- Carries a load plate on four 17 mm rollers, and houses a brake that grips the shafts below.
- Datum: middle of the underside; x along, y across, z up.
- Plate at z 12.5: four M5 screws, x ±18, y ±16.
- Fixed M5 axles from below: (−33.4, 0.77), (1.2, 0.77).
- Eccentrics 15.94 x 7 mm, set from above: (−16.83, −0.93), (17.77, −0.93). Their M5 axles swing 0.75 mm.
- Washers 10 x 1 mm, flush underneath.
- Two brake shoes, 14 mm long, centred at x 34.6. Heads: y ±12, z 1.2 to 9.8; necks within y ±8.6 below. They go in from the +x end.
- M6 stud from the −y side at x 34, z 4.5. It presses the heads with 2,600 N and backs off 0.5 mm.
- End caps: M2.5 x 6 screws at y ±17, z 8; an inner wall reaches 0.8 mm in.
- Load 200 N, down or sideways.

The shoes need a slot beyond the last roller, and that sets the 85 mm length. The body is sawn from a 46 x 12.5 mm extrusion in 6063-T6, milled and anodised.

The T-slot runs 15 mm in from one end: 14 mm of shoe, 0.1 mm of play at each side and 0.8 mm for the cap's wall. It is milled from that end, and the cap shuts it. Its corners have a 2.1 mm radius for the cutter. Ledges 1 mm thick carry the shoes when they are released.

The slot sits 0.25 mm off centre. Its far wall is at y 12, where the heads bear, and its near wall at y −12.5, so the heads have 0.5 mm to open into. The stud gets about 10 mm of thread on that side.

The eccentrics sit in 16 mm seats over a 4 mm floor, below a 0.5 mm relief that keeps them off the plate.

CAD program (FreeCAD, mm):

```python
"""Locking body."""

import FreeCAD as App
import Part
from FreeCAD import Vector
from math import cos, radians, sin, sqrt, tan

AXLE_M, MOUNT_M = 5, 5
CAP_M, STUD_M = 2.5, 6
PITCH = {2.5: 0.45, 5: 0.8, 6: 1}
MOUTH = 0.4  # chamfer at the mouth of a hole
EDGE = 0.5  # corner radius of the extrusions
ROLLER_GAUGE = 20.46
SPACER_T = 1
SPOT_D = 12
WIDTH = 46
BODY_H = 12.5
RELIEF_W, RELIEF_DEPTH = 20, 0.5
MOUNT_PITCH = (36, 32)  # size 15 carriage top: 4 x M5
LOCKING = dict(length=85, first_axle=-33.4, pitch=17.3, fixed_side=1)
SHAFT_Y = 11
AXLE_Y = SHAFT_Y - ROLLER_GAUGE / 2
SEAT_D = 16
OFFSET = 0.75
SET_ANGLE = 12
ECCENTRIC_H = 7
SEAT_HOLE_D = 6.7
CAP_T = 2.2
CAP_SCREW_Y, CAP_SCREW_Z, CAP_SCREW_L = 17, 8, 6
FELT_WALL = 0.8
STUD_X, STUD_Z, COLLAR_GAP = 34, 4.5, 1
STUD_L = 12
SHOE_W = 14
SHOE_PLAY = 0.1
SHOE_TRAVEL = 0.5
SLOT_TOP, SLOT_R, LEDGE_W, LEDGE_T = 10.5, 2.1, 2.5, 1
LEVER_Y = -WIDTH / 2 - COLLAR_GAP
CROWN_Y = -LEVER_Y - STUD_L
SLOT_DEPTH = FELT_WALL + SHOE_W + 2 * SHOE_PLAY
DOWN = Vector(0, 0, -1)


def axles(c):
    """The four roller axes of a carriage, in a zigzag row."""
    return [(c["first_axle"] + k * c["pitch"], AXLE_Y * (-1) ** k) for k in range(4)]


def fixed_axles(c):
    return [(x, y) for x, y in axles(c) if y * c["fixed_side"] > 0]


def seats(c):
    """Centres of the eccentrics that carry the other two rollers."""
    angle = radians(SET_ANGLE * c["fixed_side"])
    return [(x - OFFSET * cos(angle), y - OFFSET * sin(angle)) for x, y in axles(c) if y * c["fixed_side"] < 0]


def tap_depths(m, engaged):
    """Depths of thread and of tap drill for a screw that goes so far into a blind hole."""
    return engaged + 2 * PITCH[m], engaged + 4 * PITCH[m]


def chamfered_hole(d, depth):
    """The room of a chamfered hole below z = 0 with a flat end."""
    mouth = Part.makeCone(d / 2 + MOUTH, d / 2, MOUTH, Vector(0, 0, 0), DOWN)
    return Part.makeCylinder(d / 2, depth, Vector(0, 0, 0), DOWN).fuse(mouth)


def blind_hole(d, depth, core_d, core_depth):
    """The room of a chamfered hole below z = 0 with its drill point; a thread has a deeper core."""
    r = core_d / 2
    core = Part.makeCylinder(r, core_depth, Vector(0, 0, 0), DOWN)
    point = Part.makeCone(r, 0, r / tan(radians(59)), Vector(0, 0, -core_depth), DOWN)
    return chamfered_hole(d, depth).multiFuse([core, point]).removeSplitter()


def tapped_hole(m, engaged):
    thread, drill = tap_depths(m, engaged)
    return blind_hole(m, thread, m - PITCH[m], drill)


def mirrored(half):
    """A section's corners (y, z, radius) from those of its right half."""
    return half + [(-y, z, r) for y, z, r in reversed(half)]


def rounded(corners, x):
    """The face at x within corners (y, z, radius), where those with a radius are square."""
    points = [Vector(x, y, z) for y, z, r in corners]
    arcs = []
    for i, (y, z, r) in enumerate(corners):
        p = points[i]
        back = (points[i - 1] - p).normalize() * r
        ahead = (points[(i + 1) % len(points)] - p).normalize() * r
        arcs.append((p + back, p + (back + ahead) * (1 - sqrt(0.5)), p + ahead))
    edges = []
    for i, (start, middle, end) in enumerate(arcs):
        edges.append(Part.LineSegment(arcs[i - 1][2], start).toShape())
        if corners[i][2]:
            edges.append(Part.Arc(start, middle, end).toShape())
    return Part.Face(Part.Wire(edges))


BODY_SECTION = mirrored([(WIDTH / 2, 0, EDGE), (WIDTH / 2, BODY_H, EDGE), (RELIEF_W / 2, BODY_H, 0),
                         (RELIEF_W / 2, BODY_H - RELIEF_DEPTH, 0)])
SLOT_HALF = CROWN_Y + SHOE_TRAVEL / 2
SLOT_SECTION = [(y - SHOE_TRAVEL / 2, z, r) for y, z, r in mirrored([(SLOT_HALF - LEDGE_W, -LEDGE_T, 0), (SLOT_HALF - LEDGE_W, LEDGE_T, 0),
                                                                    (SLOT_HALF, LEDGE_T, SLOT_R), (SLOT_HALF, SLOT_TOP, SLOT_R)])]


def carriage_body(c):
    body = rounded(BODY_SECTION, -c["length"] / 2).extrude(Vector(c["length"], 0, 0))
    holes = []
    for x in (-MOUNT_PITCH[0] / 2, MOUNT_PITCH[0] / 2):
        for y in (-MOUNT_PITCH[1] / 2, MOUNT_PITCH[1] / 2):
            holes.append(chamfered_hole(MOUNT_M, 2 * BODY_H).translated(Vector(x, y, BODY_H)))
    floor = BODY_H - RELIEF_DEPTH
    for x, y in fixed_axles(c):
        holes.append(chamfered_hole(AXLE_M, 2 * BODY_H).translated(Vector(x, y, floor)))
    for x, y in seats(c):
        holes.append(Part.makeCylinder(SEAT_HOLE_D / 2, BODY_H, Vector(x, y, 0)))
        holes.append(Part.makeCylinder(SEAT_D / 2, ECCENTRIC_H, Vector(x, y, floor - ECCENTRIC_H)))
    for x, y in fixed_axles(c) + seats(c):  # spot faces in the underside
        holes.append(Part.makeCylinder(SPOT_D / 2, SPACER_T, Vector(x, y, 0)))
    for x, y in fixed_axles(c):
        holes.append(Part.makeCone(AXLE_M / 2 + MOUTH, AXLE_M / 2, MOUTH, Vector(x, y, SPACER_T)))
    for end in (-1, 1):
        for y in (-CAP_SCREW_Y, CAP_SCREW_Y):
            place = App.Placement(Vector(end * c["length"] / 2, y, CAP_SCREW_Z), App.Rotation(Vector(0, 1, 0), end * 90))
            holes.append(tapped_hole(CAP_M, CAP_SCREW_L - CAP_T).transformed(place.toMatrix()))
    for hole in holes:
        body = body.cut(hole)
    return body


body = carriage_body(LOCKING)
# T-slot of the brake shoes, shut by the end cap
slot = rounded(SLOT_SECTION, LOCKING["length"] / 2).extrude(Vector(-SLOT_DEPTH, 0, 0))
body = body.cut(slot)
place = App.Placement(Vector(STUD_X, -WIDTH / 2, STUD_Z), App.Rotation(Vector(1, 0, 0), 90))
body = body.cut(chamfered_hole(STUD_M, STUD_L).transformed(place.toMatrix()))

result = body.removeSplitter()
Part.show(result)
```
